- Holds a drone's folding middle arm to the body.
- Datum: midway between two vertical 10 mm pins at y ±30; x outward, z up.
- Arm fitting: knuckles of 10 mm radius round both pins, at z ±14.15 to ±39.85. It folds 80° about the +y pin and must stop there. That pin has 104.4 mm between its head and its clip.
- Body: two cross walls with faces at y ±30. M8 screws come through them at x -140 and -114, z ±39. The way in is through 62 × 106 mm openings in two skins, with their outsides at x -25 and -93.
- Six cables pass between the pins, through a 28 × 64 mm opening in the arm fitting.
- An M8 × 1 sensor looks outward at y 0, z 42. Another, on the top or bottom face, has M3 screws at x -13.1, y ±10.
- Load: 556 N up, 655 mm outside the pins.
- Rain and grit. 200 a year, for left and right.

A channel that fits between the cross walls suits extrusion: one section gives legs, front wall, knuckles and fold stop. It is sawn to 104 mm from 6061-T6, and its slots and openings are milled.

At the pins the load is 364 N m. Knuckle levels 54 mm apart make it 3.4 kN per pin at each level. The milled slots are 26 mm high, 0.15 mm clear of the arm's knuckles on each side, and flared to lead them in.

At the screws the moment grows to about 435 N m. Eight M8 threads share it, the worst at about 1.35 kN, so the legs thicken from 3 to 9 mm there. The pads are cut away between the screw rows to save weight.

A small ear beside the +y pin meets the arm's flank at 80°. A push of 100 N at the rotors puts 3.1 kN on it, 21 mm from the pin. That would bend a neck of 2.4 mm at about 430 MPa, where 6061-T6 yields at 276. So the ear is filled out on the side toward the body: its neck is 6 mm thick, and bends at about 70 MPa. Its foot stays 5 mm clear of the outer skin. The cable opening has a 1.5 mm bevel where the leads bend. Turned over, the piece serves the other side.

CAD program (build123d, mm):

```python
"""Middle root."""

import math
from functools import cache
from build123d import *

MIDDLE_Y = 940
ARM_REACH = 655  # from the hinge pins to the rotor axis
PIN_D, PIN_Y, KNUCKLE_R = 10, 30, 10
KNUCKLE_GAP = 0.1
FOLD = 130
MIDDLE_FOLD = 80
KNUCKLE_FROM = 14
KNUCKLE_TO = 40
KNUCKLE_LEAD = 1
CABLE_WAY, CABLE_MOUTH = (28, 64, 11), 1.5  # through arm fitting and root, with a bevel where the leads bend
ROOT_H = 104
ROOT_WALL = 3
ROOT_FACE = 6
ROOT_PAD = 9
ROOT_PAD_L = 56
MIDDLE_BOLTS = (10, 36)
ROOT_BOLT_Z = 39
SENSOR_Z = 42
PAD_GAP = 56
MIDDLE_GAP_X = -96
EAR_REACH, EAR_BASE, EAR_BACK = (19.5, 22.5), 20, 6.2  # the middle root's fold stop, from the hinge pin; its back makes the neck 6 thick
PIN_SENSOR_SCREW = 10
PIN_SENSOR_THREAD = 9
PANEL = 1.0
KEEL_HALF = 192
INSIDE = KEEL_HALF - PANEL
BOTH = (1, -1)
FACE = KNUCKLE_R + KNUCKLE_GAP


def sin(angle):
    return math.sin(math.radians(angle))


def cos(angle):
    return math.cos(math.radians(angle))


def tan(angle):
    return math.tan(math.radians(angle))


def both(values):
    return [s * v for v in values for s in BOTH]


def outline(corners):
    """A face through corners (x, y) or (x, y, radius)."""
    spots, runs = [Vector(c[0], c[1]) for c in corners], []
    for k, spot in enumerate(spots):
        radius = corners[k][2] if len(corners[k]) > 2 else 0
        back, ahead = (spots[k - 1] - spot).normalized(), (spots[(k + 1) % len(spots)] - spot).normalized()
        half = math.acos(max(-1, min(1, back.dot(ahead)))) / 2
        reach = radius / math.tan(half)
        runs.append([spot + back * reach, spot + (back + ahead).normalized() * (radius / math.sin(half) - radius), spot + ahead * reach] if radius else [spot])
    edges = []
    for run, after in zip(runs, runs[1:] + runs[:1]):
        if len(run) == 3:
            edges.append(Edge.make_three_point_arc(*run))
        if (after[0] - run[-1]).length > 1e-6:
            edges.append(Edge.make_line(run[-1], after[0]))
    face = Face(Wire(edges))
    return face if face.normal_at().Z > 0 else -face


def bores(points, way, diameter, depth):
    """Holes that start at the points and run along the way."""
    return [Solid.make_cylinder(diameter / 2, depth, Plane(origin=p, z_dir=way)) for p in points]


def mouth(plane, width, height, r, depth):
    """The bevel round an opening with round corners. The plane lies on the face, and looks out of it."""
    with BuildPart() as bevel:
        for z, grow in ((-depth, 0), (0, depth)):
            with BuildSketch(plane.offset(z)):
                add(outline([(i * (width / 2 + grow), j * (height / 2 + grow), r + grow) for i, j in ((1, -1), (1, 1), (-1, 1), (-1, -1))]))
        loft(ruled=True)
    return bevel.part


def tapped(point, way, d, pitch, thread, drilled):
    """A blind tapped hole, with the tap drill's hole and point beyond the thread."""
    core = (d - pitch) / 2
    section = outline([(0, 0), (d / 2, 0), (d / 2, thread), (core, thread), (core, drilled), (0, drilled + core / tan(59))])
    return Plane(origin=point, z_dir=way) * Solid.revolve(Plane.XZ * section, 360, Axis.Z)


def knuckles(side, fillet, face):
    """The corners round both knuckles of the half that lies on that side of the pins. When the arm is open, the tips of its own knuckles meet the milled floors of this piece's slots. The flanks leave room for a fold of 130°, but the ear stops this arm at 80°."""
    lean = FOLD - 90
    half = [(KNUCKLE_R / sin(lean), PIN_Y, fillet), (-KNUCKLE_R, PIN_Y + KNUCKLE_R * tan(45 + lean / 2), KNUCKLE_R), (-KNUCKLE_R, PIN_Y - KNUCKLE_R, KNUCKLE_R), (face, PIN_Y - KNUCKLE_R, 0)]
    return [(side * x, y, r) for x, y, r in half] + [(side * x, -y, r) for x, y, r in half[::-1]]


def cable_way(start, length):
    with BuildPart() as way:
        with BuildSketch(Plane.YZ.offset(start)):
            RectangleRounded(*CABLE_WAY)
        extrude(amount=length)
    return way.part


PIN_SENSOR_X = -FACE - ROOT_FACE / 2
PIN_SENSOR_TAPS = [((PIN_SENSOR_X, y, z * ROOT_H / 2), (0, 0, -z), 3, PIN_SENSOR_THREAD, PIN_SENSOR_THREAD + 2) for y in both([PIN_SENSOR_SCREW]) for z in BOTH]


def root_cuts(depth):
    """What is cut from the profile: flared slots for the arm's knuckles, pin holes, the cable way and the seats of the two sensors."""
    half, middle = (KNUCKLE_TO - KNUCKLE_FROM) / 2, (KNUCKLE_TO + KNUCKLE_FROM) / 2
    edge = [(-FACE, half), (KNUCKLE_R - KNUCKLE_LEAD, half), (KNUCKLE_R + 1, half + KNUCKLE_LEAD + 1)]
    slots = [Solid.extrude(Plane.XZ.offset(-2 * PIN_Y) * Pos(0, z) * outline(edge + [(x, -y) for x, y in edge[::-1]]), (0, -4 * PIN_Y, 0)) for z in both([middle])]
    pins = bores([(0, y, -ROOT_H) for y in both([PIN_Y])], (0, 0, 1), PIN_D, 2 * ROOT_H)
    sensors = bores([(0, 0, SENSOR_Z)], (-1, 0, 0), 8, FACE + ROOT_FACE + 1) + [tapped(at, way, d, 0.5, thread, drilled) for at, way, d, thread, drilled in PIN_SENSOR_TAPS]
    return slots + pins + sensors + [cable_way(-depth, depth).solid(), mouth(Plane.YZ.offset(-FACE), *CABLE_WAY, CABLE_MOUTH).solid()]


MIDDLE_HINGE = MIDDLE_Y - ARM_REACH
MIDDLE_DEPTH = MIDDLE_HINGE - INSIDE + ROOT_PAD_L
MIDDLE_BOLTS_Y = [INSIDE - ROOT_PAD_L + b for b in MIDDLE_BOLTS]
MIDDLE_TAPS = [((y - MIDDLE_HINGE, s * PIN_Y, z), (0, -s, 0)) for y in MIDDLE_BOLTS_Y for s in BOTH for z in both([ROOT_BOLT_Z])]


def middle_section():
    pad = ROOT_PAD_L - MIDDLE_DEPTH - 8
    leg = [(-MIDDLE_DEPTH, PIN_Y, 1), (-MIDDLE_DEPTH, PIN_Y - ROOT_PAD, 1), (pad, PIN_Y - ROOT_PAD, 3), (pad + 12, PIN_Y - ROOT_WALL, 3), (-FACE - ROOT_FACE, PIN_Y - ROOT_WALL, 4)]
    inner, outer = [(r * cos(MIDDLE_FOLD), PIN_Y + r * sin(MIDDLE_FOLD)) for r in EAR_REACH]
    with BuildSketch() as section:
        add(outline([*knuckles(-1, 3, FACE), *[(x, -y, r) for x, y, r in leg], *leg[::-1]]))
        add(outline([(-EAR_BASE, PIN_Y), (-KNUCKLE_R / 2, PIN_Y), (-KNUCKLE_R / 2, PIN_Y + KNUCKLE_R + 4, 2), inner, outer, (-EAR_BACK, outer[1] + 1, 2)]))  # the arm's flank meets this ear
    return section.sketch


@cache
def make_middle_root():
    """A length of channel profile, bolted between the two middle bulkheads. Turned over, it serves the other side."""
    with BuildPart() as root:
        extrude(middle_section(), amount=ROOT_H / 2, both=True)
        add(root_cuts(2 * FACE), mode=Mode.SUBTRACT)
        add([bores([p], way, 8, ROOT_PAD + 0.5)[0] for p, way in MIDDLE_TAPS], mode=Mode.SUBTRACT)
        with Locations((MIDDLE_GAP_X, 0, 0)):
            Box(2 * ROOT_PAD_L, 3 * PIN_Y, PAD_GAP, align=(Align.MAX, Align.CENTER, Align.CENTER), mode=Mode.SUBTRACT)
    return root.part


result = make_middle_root()
```
